- Upper body panel of a robotic mower; it floats, so that its shift reports a collision.
- Datum: ground under the middle of the front axle; x to the rear, z up.
- Wheels: 248 across, from y 227 to 257, to be covered on top.
- Four rubber posts at (-130, ±125) and (45, ±150) snap into 2.5 mm panels whose undersides lie at z 222; their necks are 19 across.
- Two 10 x 5 magnets at (-72, ±140), undersides at z 188.
- Bumper screws: seats at (-234, ±45) and (-198, ±190), z 161. Skirt screws: (124, ±150), z 224 and (98, ±205), z 216.
- Stop button: a plate 70 long and 104 to 124 wide round x 112, over a floor at z 258 with a 16 mm switch; its four stems, 6.2 across at their tips, stand at (90, ±36) and (134, ±36). Start switch, 16 mm, at x 38; 12 mm lamp at x 0.
- A coloured cover, 2.5 thick, lies flush on top. Nine 2.9 mm screws hold it from below; seats at (-165, 0), z 222; (-120, ±185), z 241; (-30, ±116), z 257; (30, ±215), z 269; (118, ±121), z 271.
- Behind the panel, a link arm about 215 wide begins at x 173; it rolls 10° to either side about a lengthwise axis at z 195.
- Impact: 18 kg at 0.6 m/s. Sun and rain. 8,000 a year.

An impact of ½ × 18 × 0.6² = 3.2 J is small, but the panel lives in the sun and carries many parts at set heights. I mould it in ASA, 3 mm thick, as one domed skin with fenders over the wheels. The curvature gives stiffness, so the skin needs no ribs.

The parts lie well below the skin, so pockets hang from it. Those for the posts end in 2.5 mm floors with 19.4 mm holes. Those for the magnets reach down to z 188. All widen upward, so the mould opens vertically. The pockets of magnets, start switch and lamp have 2.2 mm drains, the stop button's two of 5 mm.

Where the cover lies, the skin is sunk by 2.7 mm. The long skirt-screw bosses are cored from above, under the cover, so that they don't sink.

Four guides under the button's floor lead its stems. The plastic enters in the middle, through the floor of the lamp's pocket, and drilling the lamp's hole removes the sprue.

The model, in CadQuery:

```python
"""Front shell. The origin lies on the ground, 500 behind the brief's datum: the front axle is at x -500."""

import math
import cadquery as cq

WALL = 3
BLEND = WALL / 2
THIN_BLEND = 1.2
ROOT = WALL / 4  # radius at the roots of ribs and bosses
SEAM = 0.8  # gap between two panels
INLAY = 2.5  # thickness of the inlaid covers
BOSS = 9
PILOT = 3.3
SMALL_BOSS = 6.5
SMALL_CLEAR = 3.3
FRONT_TOP = [
    [(-728, 0, 205), (-727, 50, 205), (-723, 86, 205), (-721, 98, 206), (-718, 112, 206), (-703, 162, 207), (-687, 196, 209), (-672, 217, 211), (-656, 234, 213)],
    [(-700, 0, 226), (-699, 50, 226), (-696, 86, 226), (-694, 98, 227), (-692, 112, 228), (-679, 162, 231), (-664, 196, 232), (-651, 219, 232), (-637, 237, 229)],
    [(-645, 0, 239), (-645, 50, 239), (-643, 86, 240), (-642, 98, 246), (-641, 112, 248), (-632, 165, 249), (-621, 202, 256), (-613, 226, 256), (-605, 245, 250)],
    [(-570, 0, 254), (-570, 50, 254), (-570, 88, 253), (-570, 98, 262), (-570, 112, 263), (-570, 172, 261), (-568, 204, 272), (-566, 230, 273), (-564, 251, 266)],
    [(-510, 0, 265), (-510, 50, 265), (-510, 90, 263), (-510, 99, 271), (-510, 112, 272), (-510, 176, 268), (-510, 205, 280), (-510, 233, 281), (-510, 252, 276)],
    [(-450, 0, 274), (-450, 50, 274), (-450, 90, 272), (-450, 99, 278), (-450, 112, 279), (-450, 176, 274), (-450, 205, 282), (-450, 233, 283), (-450, 252, 279)],
    [(-390, 0, 281), (-390, 50, 281), (-390, 90, 279), (-390, 99, 283), (-391, 112, 283), (-399, 172, 280), (-409, 204, 282), (-416, 231, 281), (-423, 251, 278)],
    [(-344, 0, 285), (-344, 50, 285), (-345, 90, 284), (-346, 99, 284), (-348, 114, 284), (-366, 170, 282), (-380, 203, 280), (-392, 227, 278), (-404, 245, 276)],
]
NOSE_WALL = [(9, 10), (18, 25), (22, 35), (33, 42), (35, 70)]  # rings of a wall: so far out, so far down
FENDER_WALL = [(13, 3), (17, 16), (19, 34), (20, 50), (22, 140)]
BACK_WALL = [(13, 0), (18, 13), (26, 33), (27, 42), (30, 140)]
FRONT_WALLS = {0: NOSE_WALL, 7: NOSE_WALL, 9: [(13, 7), (20, 22), (23, 38), (26, 56), (28, 95)], 11: FENDER_WALL, 14: FENDER_WALL,
               15: [(12, 2), (15, 14), (17, 33), (17, 46), (19, 140)], 16: [(13, 0), (16, 13), (21, 33), (22, 42), (25, 140)], 17: BACK_WALL, 23: BACK_WALL}
BUMPER_SEAM = 163
FRONT_ARCH = [(-659, BUMPER_SEAM, 4), (-641, 177, 20), (-622, 204, 60), (-578, 228, 120), (-490, 241, 300), (-419, 246, 30)]
SKIRT_SEAM = [(-395, 219, 2), (-360, 224, 60), (-318, 237, 0), (-280, 249, 0)]
ARM_RECESS = [(-331, 107, 4), (-250, 107, 0)]
FRONT_COVER = [(-692, 95, 200), (-660, 186, 80), (-612, 225, 60), (-532, 228, 10), (-505, 249, 6), (-438, 251, 10), (-420, 230, 20), (-388, 206, 30), (-350, 113, 10), (-349, 97, 3), (-560, 90, 100), (-612, 58, 40)]
FRONT_COVER_SCREWS = [(-665, 0, 222), (-620, 185, 241), (-530, 116, 257), (-470, 215, 269), (-382, 121, 271)]
FRONT_BUMPER_SCREWS = [(-734, 45, 161), (-698, 190, 161)]
SKIRT_SCREWS = [(-376, 150, 224), (-402, 205, 216)]
FRONT_POSTS = [(-630, 125), (-455, 150)]
POST_HEIGHT = 44
POST_NECK = 19
COLLISION_SENSOR = (-572, 140)
MAGNET_LIFT = 10
STOP_BUTTON = [(-424, 52, 14), (-354, 62, 6)]
STOP_X = -388
STOP_FLOOR = 258
STOP_STEMS = [(STOP_X + a * 22, b * 36) for a in (-1, 1) for b in (1, -1)]
START_BUTTON, STATUS_LAMP, LAMP_HOLE = (-462, 0, 266), (-500, 0, 260), 12.2
FRONT_DECK_Z = 178
MAGNET_Z = FRONT_DECK_Z + MAGNET_LIFT


def slope(angle):
    return math.tan(math.radians(angle))


def both(half):
    """An outline from its right half."""
    return [*half, *[(p[0], -p[1], *p[2:]) for p in reversed(half) if p[1]]]


def paired(spots):
    """Each spot and its mirror image on the left."""
    return [(p[0], side * p[1], *p[2:]) for p in spots for side in ((1, -1) if p[1] else (1,))]


def outline(corners, grow=0, z=0):
    """A closed line through corners (x, y, radius), moved outward by grow."""
    spots = [cq.Vector(c[0], c[1], z) for c in corners]
    count = len(spots)
    sense = math.copysign(1, sum(spots[k - 1].cross(spots[k]).z for k in range(count)))
    bends = []
    for k, spot in enumerate(spots):
        before, after = spot - spots[k - 1], spots[(k + 1) % count] - spot
        a, b = before.normalized(), after.normalized()
        turn = math.atan2(a.cross(b).z, a.dot(b))
        half = abs(math.tan(turn / 2))
        radius = min(corners[k][2], 0.48 * min(before.Length, after.Length) / half) if len(corners[k]) > 2 and half > 1e-6 else 0
        radius = radius and max(radius + grow * sense * math.copysign(1, turn), 0.3)
        tip = spot + (a + b).cross(cq.Vector(0, 0, sense)) * (grow / (1 + a.dot(b)))
        middle = tip + (b - a).normalized() * (radius * (1 / math.cos(turn / 2) - 1)) if radius else None
        bends.append((tip - a * (radius * half), middle, tip + b * (radius * half)))
    edges = []
    for k, (start, middle, end) in enumerate(bends):
        edges.append(cq.Edge.makeLine(bends[k - 1][2], start))
        if middle is not None:
            edges.append(cq.Edge.makeThreePointArc(start, middle, end))
    return cq.Wire.assembleEdges(edges)


def prism(corners, z0, z1, grow=0, draft=0):
    """An outline from z0 to z1; with draft it narrows toward z1."""
    return cq.Solid.makeLoft([outline(corners, grow, z0), outline(corners, grow - abs(z1 - z0) * slope(draft), z1)], True)


def across(corners, y0, y1):
    """A side view (x, z, radius) from y0 to y1."""
    side = cq.Solid.extrudeLinear(outline(corners, 0, -y0), [], cq.Vector(0, 0, y0 - y1))
    return side.moved(cq.Location(cq.Plane.XZ()))


def turned(x, y, profile):
    """A half section (r, z) turned about the upright at x, y."""
    return cq.Workplane("XZ", origin=(x, y, 0)).polyline(profile).close().revolve().solids().val()


def peg(x, y, d, z0, z1, draft=0):
    """A round of diameter d at z0; with draft it narrows toward z1."""
    height, base = abs(z1 - z0), cq.Vector(x, y, min(z0, z1))
    if draft:
        radii = [d / 2, d / 2 - height * slope(draft)]
        low, high = radii if z1 > z0 else radii[::-1]
        return cq.Solid.makeCone(low, high, height, base, cq.Vector(0, 0, 1))
    return cq.Solid.makeCylinder(d / 2, height, base, cq.Vector(0, 0, 1))


def hollow(face, normal, other, spot):
    """Whether a face lies on the side to which its neighbour's normal leans, as it does at an inside corner."""
    step = (other - normal * other.dot(normal)).normalized() * 0.05
    ahead, behind = (face.distance(cq.Vertex.makeVertex(*p.toTuple())) for p in (spot + step, spot - step))
    return ahead < behind


def creases(shape, where, least=45, inside=False):
    """The edges at which two faces meet at an angle of least or more, and whose middles pass the test where; with inside, only the inside corners."""
    meeting = {}
    for face in shape.Faces():
        for edge in face.Edges():
            meeting.setdefault(hash(edge), (edge, []))[1].append(face)
    found = []
    for edge, faces in meeting.values():
        if len(faces) != 2:
            continue
        spot = edge.positionAt(0.5)
        if not where(spot):
            continue
        a, b = [face.normalAt(spot) for face in faces]
        if math.degrees(a.getAngle(b)) > least and (not inside or hollow(faces[0], a, b, spot)):
            found.append(edge)
    return found


def roots(shape, where):
    return creases(shape, where, 55, inside=True)


def beside(spots, reach):
    return lambda p: any(math.dist((p.x, p.y), spot[:2]) < reach for spot in spots)


def blended(shape, radius, where, least=45):
    """A solid with those creases rounded."""
    return shape.fillet(radius, creases(shape, where, least))


def level(*heights):
    return lambda p: any(abs(p.z - z) < 0.01 for z in heights)


def patch(poles):
    """The cubic Bezier face with these 4 x 4 poles."""
    face = cq.Face.makeRuledSurface(cq.Edge.makeBezier([row[0] for row in poles]), cq.Edge.makeBezier([row[3] for row in poles]))
    surface = face._geomAdaptor()
    surface.IncreaseDegree(3, 3)
    for i, row in enumerate(poles):
        for j, pole in enumerate(row):
            surface.SetPole(i + 1, j + 1, pole.toPnt())
    return face.trim(surface.UKnot(1), surface.UKnot(2), surface.VKnot(1), surface.VKnot(2))


class Skin:
    """A styled surface, smoothed from the right half of a net of points. walls hangs rings (out, down) from the net's rim, at stations counted from the nose."""

    def __init__(self, rows, walls):
        n, m = len(rows) - 1, len(rows[0]) - 1
        self.points = {(i, side * j): cq.Vector(x, side * y, z) for i, row in enumerate(rows) for j, (x, y, z) in enumerate(row) for side in (1, -1)}
        self.quads = [((i, j), (i + 1, j), (i + 1, j + 1), (i, j + 1)) for i in range(n) for j in range(-m, m)]
        self.hang(walls, [(0, j) for j in range(m)] + [(i, m) for i in range(n)] + [(n, j) for j in range(m, -1, -1)])
        sides = {(q[k - 1], q[k]) for q in self.quads for k in range(4)}
        self.rim = {a: b for a, b in sides if (b, a) not in sides}
        normals = dict.fromkeys(self.points, cq.Vector())
        for quad, p in zip(self.quads, self.patches(self.points)):
            for key, (i, j, di, dj) in zip(quad, ((0, 0, 1, 1), (3, 0, -1, 1), (3, 3, -1, -1), (0, 3, 1, -1))):
                normals[key] = normals[key] + (p[i + di][j] - p[i][j]).cross(p[i][j + dj] - p[i][j]).normalized() * (di * dj)
        normals = {key: v.normalized() for key, v in normals.items()}
        smooth = {key: p[i][j] for quad, p in zip(self.quads, self.patches(normals)) for key, (i, j) in zip(quad, ((0, 0), (3, 0), (3, 3), (0, 3)))}
        self.normals = {key: v / v.dot(smooth[key]) for key, v in normals.items()}

    def hang(self, walls, half):
        loop = half + [(i, -j) for i, j in half[-2:0:-1]]
        for k, key in enumerate(loop):
            station = min(k, len(loop) - k)
            a, b = max(s for s in walls if s <= station), min(s for s in walls if s >= station)
            t = (station - a) / max(b - a, 1)
            here, following = self.points[key], loop[(k + 1) % len(loop)]
            way = (self.points[following] - here).normalized() + (here - self.points[loop[k - 1]]).normalized()
            out = cq.Vector(-way.y, way.x, 0).normalized()
            for r, (p, q) in enumerate(zip(walls[a], walls[b])):
                self.points[(*key, r)] = here + out * (p[0] + (q[0] - p[0]) * t) - cq.Vector(0, 0, p[1] + (q[1] - p[1]) * t)
                above = (r - 1,) if r else ()
                self.quads.append(((*key, *above), (*following, *above), (*following, r), (*key, r)))

    def patches(self, points):
        """The 4 x 4 poles of one cubic patch for each mesh of the net."""
        back = {b: a for a, b in self.rim.items()}
        meshes = dict.fromkeys(points, 0)
        for quad in self.quads:
            for key in quad:
                meshes[key] += 1
        inner, at_side, at_corner = {}, {}, {}
        for quad in self.quads:
            for k, key in enumerate(quad):
                n = 4 if key in back else meshes[key]
                inner[quad, key] = pole = (points[key] * n + (points[quad[k - 1]] + points[quad[k - 3]]) * 2 + points[quad[k - 2]]) / (n + 5)
                at_corner[key] = at_corner.get(key, cq.Vector()) + pole / n
                for other in (quad[k - 1], quad[k - 3]):
                    at_side[key, other] = at_side.get((key, other), cq.Vector()) + pole / 2
        for a, b in self.rim.items():
            at_side[a, b], at_side[b, a] = (points[a] * 2 + points[b]) / 3, (points[b] * 2 + points[a]) / 3
            at_corner[a] = points[a] if meshes[a] == 1 else (points[back[a]] + points[a] * 4 + points[b]) / 6
        return [[[at_corner[a], at_side[a, d], at_side[d, a], at_corner[d]],
                 [at_side[a, b], inner[q, a], inner[q, d], at_side[d, c]],
                 [at_side[b, a], inner[q, b], inner[q, c], at_side[c, d]],
                 [at_corner[b], at_side[b, c], at_side[c, b], at_corner[c]]] for q in self.quads for a, b, c, d in [q]]

    def layer(self, top, bottom):
        """The solid between two depths under the surface."""
        outer, inner = [self.patches({key: p - self.normals[key] * depth for key, p in self.points.items()}) for depth in (top, bottom)]
        faces = [patch(p) for p in outer + inner]
        for quad, *pair in zip(self.quads, outer, inner):
            borders = [([row[0] for row in p], p[3], [row[3] for row in p], p[0]) for p in pair]
            faces += [cq.Face.makeRuledSurface(cq.Edge.makeBezier(borders[0][k]), cq.Edge.makeBezier(borders[1][k]))
                      for k in range(4) if self.rim.get(quad[k]) == quad[k - 3]]
        return cq.Solid.makeSolid(cq.Shell.makeShell(faces))

    def clip(self, shapes, depth=WALL / 2):
        """Bosses and ribs that run up past the surface, ended inside its wall."""
        def reach(shape):
            return max(v.Z for v in shape.Vertices())

        end = min(map(reach, shapes)) - 0.1
        pieces = cq.Compound.makeCompound(shapes).cut(self.layer(depth - 0.4, depth)).clean()
        return [s for s in pieces.Solids() if reach(s) < end]


def boss(x, y, root, tip, d=BOSS):
    """A drafted boss, d across at its tip."""
    return peg(x, y, d + 2 * abs(tip - root) * slope(0.6), root, tip, 0.6)


def pilot(x, y, mouth, end, d=PILOT):
    return peg(x, y, d, mouth, end, 0.55)


def well(x, y, floor, d, top=300, grow=0):
    """A drafted pocket that is d across at its floor; with grow, the wall round it. A wide one has a rounded floor; a screw's needs all of its floor as a seat."""
    pocket = peg(x, y, d + 2 * grow, floor - grow, top, -1)
    return blended(pocket, THIN_BLEND + grow, level(floor - grow)) if d > 2 * BOSS else pocket


def ring(x, y, bore, d, z0, z1):
    return cq.Workplane(origin=(x, y, z0)).circle(d / 2).circle(bore / 2).extrude(z1 - z0).solids().val()


def recessed(skin, cover):
    """A shell's wall with a sunk floor where its cover lies."""
    wall = skin.layer(0, WALL).cut(prism(both(cover), 300, 150, SEAM / 2 + 1.6, 0.6)).clean()
    floor = skin.layer(INLAY + 0.2, INLAY + WALL).intersect(prism(both(cover), 300, 150, WALL + 1.6, 0.6)).clean()
    return wall.fuse(*floor.Solids()).clean()


def wells(skin, pockets, depth=INLAY + WALL / 2):
    """The walls of pockets (x, y, floor, d, hole) that hang from a shell, and the rooms and holes in them."""
    walls = skin.clip([well(x, y, floor, d, grow=WALL - 0.5) for x, y, floor, d, _ in pockets], depth)
    return walls, [well(x, y, floor, d).fuse(peg(x, y, hole, floor + 1, floor - 4)).clean() if hole else well(x, y, floor, d) for x, y, floor, d, hole in pockets]


def stems(skin, spots):
    """Long screw bosses under a cover, cored from above: their walls, and the rooms and pilot holes in them."""
    walls = skin.clip([turned(x, y, [(0, z), (BOSS / 2, z), (BOSS / 2 + 0.2, z + 16), (6.3, z + 20), (7.6, 300), (0, 300)]) for x, y, z in spots], INLAY + WALL / 2)
    return walls, [turned(x, y, [(0, z), (PILOT / 2, z), (PILOT / 2 - 0.15, z + 16), (3.6, z + 20), (4.9, 300), (0, 300)]) for x, y, z in spots]


def shell_pockets(screws, posts, deck):
    """The pockets under a cover: for its screws, and for the heads of the rubber posts on which the shell floats."""
    return [(x, y, z, SMALL_BOSS + 1, SMALL_CLEAR) for x, y, z in paired(screws)] + [(x, y, deck + POST_HEIGHT + WALL - 0.5, POST_NECK + 8, POST_NECK + 0.4) for x, y in paired(posts)]


def front_shell_moulding():
    skin, pockets = Skin(FRONT_TOP, FRONT_WALLS), shell_pockets(FRONT_COVER_SCREWS, FRONT_POSTS, FRONT_DECK_Z)
    magnets = [(x, y, MAGNET_Z, 22, 0) for x, y in paired([COLLISION_SENSOR])]
    controls = [(*START_BUTTON, 26, 16.2), (*STATUS_LAMP, 22, 0)]
    drains = [peg(x - d / 2 + 2.5, y, 2.2, floor + 1, floor - 4) for x, y, floor, d, _ in magnets + controls] + [peg(STOP_X - 30, y, 5, STOP_FLOOR + 1, STOP_FLOOR - 4) for y in (-18, 18)]
    walls, rooms = zip(wells(skin, pockets + magnets), wells(skin, controls, WALL / 2), stems(skin, paired(SKIRT_SCREWS)))

    shell = recessed(skin, FRONT_COVER)
    shell = shell.cut(
        across([(-800, 100), (-800, BUMPER_SEAM), *FRONT_ARCH, *SKIRT_SEAM, (-280, 100)], -300, 300),
        prism(both(ARM_RECESS), 300, 200, draft=-4.5),
    ).clean()  # seams, wheel arches

    bosses = skin.clip([boss(x, y, 300, z, BOSS - 0.5) for x, y, z in paired(FRONT_BUMPER_SCREWS)] + [blended(prism(both(STOP_BUTTON), STOP_FLOOR - WALL, 300, WALL + 0.6, -1), BLEND + WALL, level(STOP_FLOOR - WALL))])
    guides = [boss(x, y, STOP_FLOOR - 1, STOP_FLOOR - 10, 12) for x, y in STOP_STEMS]
    shell = shell.fuse(*sum(walls, []), *bosses, *guides).clean()

    wide = [pocket for pocket in pockets + magnets + controls if pocket[3] > 2 * BOSS]
    shell = blended(shell, THIN_BLEND, lambda p: any(p.z > floor + 0.5 and math.dist((p.x, p.y), (x, y)) < d / 2 + 2 * WALL for x, y, floor, d, _ in wide)).clean()  # where the wells hang from the skin
    shell = blended(shell, BLEND, lambda p: p.z > STOP_FLOOR and abs(p.x - STOP_X) < 45 and abs(p.y) < 70).clean()
    shell = shell.fillet(ROOT, roots(shell, beside([*paired(FRONT_COVER_SCREWS + SKIRT_SCREWS + FRONT_BUMPER_SCREWS), *STOP_STEMS], BOSS))).clean()

    holes = [pilot(x, y, z, z + (30 if y * y < 100 ** 2 else 33)) for x, y, z in paired(FRONT_BUMPER_SCREWS)]
    holes += [peg(x, y, 7.4, STOP_FLOOR - 11, STOP_FLOOR + 1, -0.6) for x, y in STOP_STEMS] + [peg(STOP_X, 0, 16.2, STOP_FLOOR + 1, STOP_FLOOR - 4)]
    shell = shell.cut(*sum(rooms, []), *holes, blended(prism(both(STOP_BUTTON), STOP_FLOOR, 300, 1, -1), BLEND, level(STOP_FLOOR))).clean()
    shell = shell.cut(*drains).clean()
    return shell.fuse(*[ring(x, y, 10.2, 13.4, floor - 0.5, floor + 2) for x, y, floor, *_ in magnets]).clean()


def make_front_shell():
    x, y, floor = STATUS_LAMP
    return front_shell_moulding().cut(peg(x, y, LAMP_HOLE, floor + 1, floor - 4)).clean()


result = cq.Workplane(obj=make_front_shell())
```
